This is the sliding rod of an electric cylinder with 600 mm of stroke, pushing and pulling with up to 11.5 kN at up to 333 mm/s. Measure from its lower end. That end screws 30 mm deep into an aluminium piston with an M58 × 1.5 thread, 26 mm of it threaded, and seats on the socket's floor. The upper end, at 746 mm, takes a plug whose flange rests on it and whose M54 × 1.5 male end is 24 mm long: 20 mm of thread and a 4 mm groove under the flange. In between, the rod runs through a PTFE-lined bush of 60 mm bore and a wiper. The ball screw stands inside, with a 49.6 mm plastic guide at its tip that turns and slides in the rod's bore. It works bare in indoor air. The yearly number is 180.

Both surfaces are running surfaces: the bush and wiper outside, the screw's guide inside. Honed steel tube gives the 50 mm bore as bought. The outside is ground and hard-chromed to 59.9 mm, 0.1 under the bush, and the chrome also keeps the bare C45 from rusting.

The ends are the weak places. At the groove behind the M58 thread the outside is 56 mm, which leaves a 3 mm wall and 500 mm² of steel. There 11.5 kN makes 23 MPa. The upper thread leaves slightly more, except in its last 3 mm, where the outer taper brings it down to 343 mm² at the end face.

Below the M58 thread, a plain 56 mm nose leads the rod into the piston before the thread bites, and its end face seats on the socket's floor. The step up to full diameter is tapered. The upper end is threaded for 26 mm, so the plug's flange seats before its thread runs out.

The bush and wiper are pushed on over the upper end, and a square outer edge at the full 59.9 mm would cut them. So that edge has a smooth taper, 1 mm deep and 3 mm long, down to 57.9 mm at the end face. The end face left for the plug's flange is then 1.95 mm wide and carries 11.5 kN at 34 MPa, which C45 bears easily.

CAD program (CadQuery, mm):

```python
"""Rod."""

import cadquery as cq

FINE = 1.5  # pitch of the rod's threads
ROD_D, ROD_BORE, ROD_L, ROD_PLAY = 60, 50, 746, 0.1
ROD_TAPER = (1, 3)  # depth and length, at the upper end: leads the bush and wiper on
PISTON_THREAD = 58
PISTON_SOCKET = 30
THREAD_L, PILOT_L = 22, 4  # of the rod's threads
PLUG_THREAD = 54
PLUG_CORE = PLUG_THREAD - FINE


def male_end(d, tip, way, length, core):
    """Outline of a threaded end from its tip: chamfer, thread and relief groove."""
    relief = min(2 * (d - core), 4)
    return [
        (core / 2, tip),
        (d / 2, tip + way * (d - core) / 2),
        (d / 2, tip + way * (length - relief)),
        (core / 2, tip + way * (length - relief)),
        (core / 2, tip + way * length),
    ]


ROD_R, ROD_PILOT = (ROD_D - ROD_PLAY) / 2, PISTON_THREAD - 2
ROD_END = [
    (ROD_PILOT / 2, 0),
    *male_end(PISTON_THREAD, PILOT_L + 1, 1, PISTON_SOCKET - PILOT_L, ROD_PILOT),
    (PISTON_THREAD / 2, PISTON_SOCKET + 1),
    (ROD_R, PISTON_SOCKET + 4),
]
PLUG_SOCKET = (THREAD_L + PILOT_L, THREAD_L + 2 * PILOT_L)

result = (
    cq.Workplane("XZ")
    .polyline([
        (ROD_BORE / 2 + 1, 0),
        *ROD_END,
        (ROD_R, ROD_L - ROD_TAPER[1]),
        (ROD_R - ROD_TAPER[0], ROD_L),
        (ROD_BORE / 2, ROD_L),
        (ROD_BORE / 2, 1),
    ])
    .close()
    .revolve(360, (0, 0), (0, 1))
    .faces(">Z").workplane(origin=(0, 0, ROD_L))
    .hole(PLUG_THREAD, PLUG_SOCKET[0])
    .faces(">Z").workplane(origin=(0, 0, ROD_L))
    .hole(PLUG_CORE, PLUG_SOCKET[1])
)
```
